Design the pair of ears for a toy kitten's head, 100,000 pairs a year, for children from 2 years who will pull, chew and drop it. The roof has a pocket on its centre line, 44.3 x 8.7 mm and 2.2 mm deep; from the pocket's floor a socket of 26.4 x 4.4 mm runs down 7.8 mm and opens inside the head, with 10 mm free below. Directly under the socket's end, a holder pushes two locking tabs across, each 6 mm wide and 2 mm thick, centred 6.5 mm to either side. The roof is flat to 19.6 mm from the centre, then falls away with a 10 mm radius, and the pack leaves 40 mm above it. The ears must stay on under a 90 N upward pull and must not hurt a child who falls on them.

Soft ears answer both the fall and the drop, so the material is TPE. Both ears are one moulding, joined by a strip that fills the roof's pocket. That leaves one piece to fit and no single ear to pull out.

A tongue of 26 x 4 mm goes down through the socket. It has two slots of 6.4 x 2.3 mm for the locking tabs, with 3 mm of material below them. At the slots, (26 - 12.8) x 4 = 53 mm² remains, so a 90 N pull on both ears gives 1.7 MPa. A child pulls one ear, though, about 20 mm off the centre. The strip then bears on the pocket's far end, 22 mm out, and the near tab takes up to 90 x 42 / 28.5 = 133 N. The 3.3 mm on each side of its slot then see 133 / (2 x 3.3 x 4) = 5.0 MPa, and the 3 mm below it 133 / (2 x 3 x 4) = 5.5 MPa in shear. Many soft TPEs tear at 5 to 8 MPa, so the grade must have a tensile strength of at least 15 MPa, such as a polyurethane TPE of 80 Shore A.

The ears are 6 mm thick with edges rounded by 2.7 mm and tips by 3.6 mm, so nothing on them is sharp. Their lower edges follow the roof's shoulder with a small gap. The front carries a shallow dish, raised dots 0.4 mm high and small tufts. The mould parts in the ears' middle plane, so the details on the front release.

CAD program (CadQuery, mm):

```python
"""Ears, placed as on the toy: z runs up, the roof lies at z = 96, the pocket's middle at x = 0 and y = 1, and the kitten looks toward -y."""

import math
import cadquery as cq

DRAFT = 2
HEAD_X = 32.9
CROWN_Z = 96
HEAD_EDGE = 10
HOLDER_Z = 86
HOLDER_T = 2
EAR_Y, EAR_T, EAR_EDGE, EAR_TIP_RADIUS = 1, 6, 2.7, 3.6
EAR_INNER = [(-4.6, 92), (8.6, 113.2), (32.7, 124.3)]  # arcs of one ear's two edges, meeting at its tip
EAR_OUTER = [(32.9, 106), (27.2, 86)]
EAR_DISH, EAR_DISH_DEPTH, EAR_DISH_RADIUS = [(10, 91), (28, 120)], 1.5, 20
EAR_GAP = 0.6
STRIP_X, STRIP_Y, STRIP_TOP, STRIP_SEAT = 22, 4.2, 96.5, 93.8
TONGUE_X, TONGUE_T, TONGUE_END = 13, 4, 81
LOCK_X = 6.5
LOCK_WIDE = 6
DOT_RADIUS, DOT_HIGH = 1.2, 0.4
DOTS = [(29, 121), (25.5, 120), (21.5, 119), (28, 118), (18.5, 117), (25, 116), (31, 115.5), (15.5, 115), (12.5, 113.5), (21.5, 114), (28, 113.5),
        (18, 112.5), (24.5, 112.5), (14.5, 111.5), (10, 111), (30.5, 111), (21.5, 110.5), (27, 110), (7.5, 108.5), (13, 108.5), (16.5, 109),
        (24, 108.5), (30.5, 107.5), (20.5, 107.5), (27, 106.5), (5.5, 106), (10, 106), (13.5, 105.5), (17.5, 105.5), (24, 104.5), (30.5, 104),
        (7.5, 103), (11.5, 103), (16, 102.5), (20.5, 103.5), (27.5, 103), (3, 102), (5.5, 100.5), (19, 100.5), (24.5, 101.5), (30, 100.5),
        (22, 99.5), (16.5, 99), (26, 98.5), (29, 96.5), (31.5, 119), (23, 117.5), (32, 113), (4.5, 104), (4, 98)]
TUFTS = [((4.5, 95.5), (14.4, 101.6), 2), ((8, 95.6), (15.6, 98), 1)]  # root, point and half width
Y = cq.Vector(0, 1, 0)


def oblong(x0, x1, z0, z1, thick):
    """A block with its middle in the ears' plane."""
    return cq.Workplane("XY", origin=((x0 + x1) / 2, EAR_Y, (z0 + z1) / 2)).box(x1 - x0, thick, z1 - z0)


def spindle(start, end, y, radius):
    """A body that is pointed at both ends, with its axis in a plane across the head."""
    a, b = cq.Vector(start[0], y, start[1]), cq.Vector(end[0], y, end[1])
    length = (b - a).Length
    return (
        cq.Workplane(cq.Plane(a, b - a, (b - a).cross(Y)))
        .bezier([(0, 0), (length / 2, -2 * radius), (length, 0)])
        .close()
        .revolve(360, (0, 0, 0), (1, 0, 0))
    )


front = EAR_Y - EAR_T / 2
a, b = [cq.Vector(x, front + EAR_DISH_DEPTH - EAR_DISH_RADIUS, z) for x, z in EAR_DISH]
half, rise = (b - a).Length / 2 + 3, 1.4 * EAR_DISH_DEPTH
dish = (
    cq.Workplane(cq.Plane((a + b) * 0.5, b - a, (b - a).cross(Y)))
    .moveTo(-half, 0)
    .lineTo(-half, EAR_DISH_RADIUS - rise)
    .bezier([(0, EAR_DISH_RADIUS + rise), (half, EAR_DISH_RADIUS - rise)], includeCurrent=True)
    .lineTo(half, 0)
    .close()
    .revolve(360, (0, 0, 0), (1, 0, 0))
)

leaf = (
    cq.Sketch()
    .arc(*EAR_INNER)
    .arc(EAR_INNER[-1], *EAR_OUTER)
    .segment(EAR_OUTER[-1], EAR_INNER[0])
    .assemble()
    .vertices(">Y")
    .fillet(EAR_TIP_RADIUS)
)
ear = (
    cq.Workplane("XZ", origin=(0, EAR_Y + EAR_T / 2, 0))
    .placeSketch(leaf)
    .extrude(EAR_T)
    .edges("%CIRCLE")
    .fillet(EAR_EDGE)
    .cut(dish)
)

face = ear.findSolid()
spots = []
for x, z in DOTS:
    start = cq.Vector(x, front - 10, z)
    inside = cq.Edge.makeLine(start, cq.Vector(x, EAR_Y, z)).intersect(face)
    spot = min((v.Center() for v in inside.Vertices()), key=lambda p: p.y)
    normal = face.facesIntersectedByLine(start, Y)[0].normalAt(spot)
    spots.append(spot - normal * (DOT_RADIUS - DOT_HIGH))
ear = ear.union(cq.Workplane("XY").pushPoints(spots).sphere(DOT_RADIUS, combine=False))

for root, point, half in TUFTS:
    ear = ear.union(spindle(root, point, front + 0.4 + half / 2, half))

# The lower edge follows the dome
shoulder = (STRIP_X - 2.4, CROWN_Z - HEAD_EDGE)
ear = ear.cut(oblong(-10, shoulder[0], 70, STRIP_TOP - 0.8, 2 * EAR_T))
ear = ear.cut(oblong(-10, HEAD_X, 70, CROWN_Z - 6, 2 * EAR_T))
radius = HEAD_EDGE + EAR_GAP / 2
for way in (Y, Y * -1):
    ear = ear.cut(
        cq.Workplane(
            obj=cq.Solid.makeCone(
                radius,
                radius + EAR_T * math.tan(math.radians(2)),
                EAR_T,
                cq.Vector(shoulder[0], EAR_Y, shoulder[1]),
                way,
            )
        )
    )
ear = ear.cut(cq.Workplane("YZ").rect(300, 300).extrude(-HEAD_X))

ears = ear.mirror("YZ", union=True)
strip_high = STRIP_TOP - STRIP_SEAT + 0.2
strip = (
    cq.Workplane("XZ", origin=(0, EAR_Y, STRIP_SEAT + strip_high / 2))
    .placeSketch(cq.Sketch().rect(2 * STRIP_X, strip_high).vertices(">Y").fillet(1.8))
    .extrude(STRIP_Y, both=True, taper=DRAFT)
)
ears = ears.union(strip)

# The tongue, with two slots for the holder's tabs
ears = ears.union(oblong(-TONGUE_X, TONGUE_X, TONGUE_END, STRIP_SEAT + 2, TONGUE_T).edges("|Y").fillet(1.5))
for side in (1, -1):
    slot = oblong(
        side * LOCK_X - LOCK_WIDE / 2 - 0.2,
        side * LOCK_X + LOCK_WIDE / 2 + 0.2,
        HOLDER_Z - HOLDER_T,
        HOLDER_Z + 0.3,
        2 * TONGUE_T,
    )
    ears = ears.cut(slot.edges("|Y").fillet(0.3))

result = ears
```
